This is the last gear in the drive of a robot vacuum's wheel; it turns the axle.

Heights are in millimetres outward from the outer face of the axle's bearing.

- Axle: 5 across, with a knurled end 4.7 across from height 3.6 to 11.
- The bearing's inner ring is 6.9 across; its outer ring must not be touched.
- Driving pinion: PA6, module 0.8, 12 teeth, 20°, shifted +0.3, at 23.2 from the axle, with teeth from height 6.6 to 11.2.
- The wheel on that pinion's shaft reaches to 9.6 from the axle's centre, between heights 3.4 and 6.6.
- Reduction in this stage: 3.83:1.
- Case: 39 across between its screw bosses, roof at height 11.6.
- Torque 0.25 N·m running and 0.7 N·m peak, at 82 rpm, greased.
- 600,000 a year.

A ratio of 3.83 on 12 teeth means 46 teeth, shifted -0.3 to keep the 23.2 mm centre distance. At 0.7 N·m the tooth force is 0.7 / 0.0184 = 38 N. On a 4 mm face that bends the teeth with about 38 / (4 × 0.8 × 0.38) = 31 MPa, which moulded acetal carries, and it runs quietly on a plastic pinion.

The neighbouring wheel passes close to the axle, so the teeth stand on a hub 7 mm long. It is only 9.5 mm across and slips past that wheel; the toothed rim begins 0.4 mm above it.

The hub ends in a step 6.8 mm across, which bears on the bearing's inner ring alone. Its bore clears the 5 mm journal, then narrows to 4.64 mm and grips the knurls.

A ring-shaped recess leaves a web of 2.2 mm, about as thick as rim and hub wall, so the gear shrinks evenly. All teeth lie in one mould half.

The part in build123d (millimetres):

```python
"""Wheel gear. z = 0 is the inner face of its teeth, at height 7; z points outward."""

import math
from build123d import *

DRAFT = 0.6
BACKLASH = 0.1  # of a module, off each gear
WHEEL_STAGE = (0.8, 12, 46)
SHIFT = 0.3
AXLE_D = 5
AXLE_END_D = 4.7
AXLE_END_L = 7.4


def polar(radius, angle, centre=(0, 0)):
    return (centre[0] + radius * math.cos(math.radians(angle)), centre[1] + radius * math.sin(math.radians(angle)))


def discs(d, *centres):
    with BuildSketch() as sketch:
        with Locations(*(centres or [(0, 0)])):
            Circle(d / 2)
    return sketch.sketch


def teeth(module, count, shift=0, phase=0):
    """Involute spur teeth, 20 degrees, with backlash for moulded gears; one tooth points along the phase."""
    pitch, pressure = module * count / 2, math.radians(20)
    base, tip, root = pitch * math.cos(pressure), pitch + module * (1 + shift), pitch - module * (1.25 - shift)
    involute = lambda angle: math.tan(angle) - angle
    thick = module * (math.pi / 2 + 2 * shift * math.tan(pressure) - BACKLASH)
    half = lambda r: math.degrees(thick / (2 * pitch) + involute(pressure) - involute(math.acos(min(base / r, 1))))
    flank = (root, (max(root, base) + tip) / 2, tip)
    edges = []
    for k in range(count):
        middle = phase + 360 * k / count
        rise, fall = ([polar(r, middle + side * half(r)) for r in flank] for side in (-1, 1))
        edges += [Edge.make_three_point_arc(*rise), Edge.make_line(rise[-1], fall[-1]), Edge.make_three_point_arc(*fall[::-1]),
                  Edge.make_line(fall[0], polar(root, middle + 360 / count - half(root)))]
    return Sketch([Face(Wire(edges))])


def drafted(sketch, start, end, draft=DRAFT, plane=Plane.XY):
    """A sketch drawn at the height start and extruded to the height end, growing slimmer by the draft."""
    solids = []
    for face in sketch.faces():
        face = face if face.normal_at().Z > 0 else -face
        solid = Solid.extrude(face, (0, 0, end - start))
        if draft:
            solid = solid.draft([f for f in solid.faces() if abs(f.normal_at().Z) < 0.5], Plane.XY if end > start else Plane.YX, draft)
        solids.append(solid.moved(plane.offset(start).location))
    return solids


def pad(sketch, start, end, draft=DRAFT, plane=Plane.XY):
    add(drafted(sketch, start, end, draft, plane))


def pocket(sketch, start, end, draft=DRAFT, plane=Plane.XY):
    add(drafted(sketch, start, end, draft, plane), mode=Mode.SUBTRACT)


def seat(d, mouth, end, lead_in, place=(0, 0)):
    """A seat that grips: straight at its far end, with a long lead-in."""
    way = 1 if end > mouth else -1
    pocket(discs(d, place), mouth, end, 0)
    pocket(discs(d + 0.4, place), mouth, mouth + way * lead_in, math.degrees(math.atan(0.2 / lead_in)))


def axle_seat(mouth, end, tight):
    """Clears the journal, and grips the knurled end."""
    step = end - math.copysign(AXLE_END_L - 0.2, end - mouth)
    pocket(discs(AXLE_D + 0.3), mouth, step)
    seat(AXLE_END_D - tight, step, end, 1.5)


with BuildPart() as gear:
    pad(teeth(WHEEL_STAGE[0], WHEEL_STAGE[2], -SHIFT), 0, 4, 0)
    pocket(discs(30) - discs(9.5), 4, 2.2, 5)
    pad(discs(9.5), 0, -6.4)
    pad(discs(6.8), -6.4, -7, 0)  # bears on the inner ring alone
    axle_seat(-7, 4, 0.06)

result = gear.part
```
